- Closes the open end of a tubular spring gauge and ties it to a racquet string.
- Barrel: aluminium, 28 mm outside, threaded M24 x 1.5 inside to 22 mm below its end face, which is the datum.
- The gauge's rod rests against the plug 19 mm below the datum, under a light spring preload.
- String: up to 1.4 mm, threaded across the gauge's axis and knotted; it must not be cut. Pull up to 400 N, in line with the gauge.
- The owner must be able to unscrew it.
- Indoor use, 1,000 a year.

The plug is turned from aluminium 6061 and anodised, like a thumb screw with an eye.

Its threaded body reaches 19 mm in, where it stops the rod. A 21.5 mm relief behind the thread lets the 28 mm flange, 2 mm thick, close flat on the barrel's end. The flange matches the barrel's diameter.

The string goes through a boss 11 mm across and 12 mm long. A 2.5 mm cross hole passes the thickest string easily, and 90° countersinks, 4.5 mm wide, take away the edges that would cut it. The hole's centre lies 4 mm from the boss's end, so 2.75 mm of metal remains outside it. Beside the hole the boss keeps about 67 mm², less the countersinks, so 400 N gives roughly 6 MPa. The rims are chamfered by 0.8 mm for the fingers and to start the thread.

The model, in CadQuery:

```python
"""Barrel plug."""

import cadquery as cq

BARREL_D = 28
PLUG_BOSS = (11, 12)
PLUG_DEPTH = 19
EYE_D, EYE_SINK = 2.5, 4.5


def eye(d, z):
    """A hole for the string across a round, countersunk so that it doesn't cut."""
    sink = (EYE_SINK - EYE_D) / 2
    return (
        cq.Workplane("XY", origin=(0, 0, z))
        .polyline([
            (0, -d / 2),
            (EYE_SINK / 2, -d / 2),
            (EYE_D / 2, -d / 2 + sink),
            (EYE_D / 2, d / 2 - sink),
            (EYE_SINK / 2, d / 2),
            (0, d / 2),
        ])
        .close()
        .revolve(360, (0, 0), (0, 1))
    )


boss, length = PLUG_BOSS
plug = (
    cq.Workplane("XY", origin=(0, 0, -PLUG_DEPTH))
    .circle(24 / 2).extrude(PLUG_DEPTH - 2.65)
    .faces("<Z").edges().chamfer(0.8)
    .faces(">Z").workplane().circle(21.5 / 2).extrude(2.65)
    .faces(">Z").workplane().circle(BARREL_D / 2).extrude(2)
    .faces(">Z").edges().chamfer(0.8)
    .faces(">Z").workplane().circle(boss / 2).extrude(length)
    .faces(">Z").edges().chamfer(0.8)
    .cut(eye(boss, length - 2))
)

result = plug
```
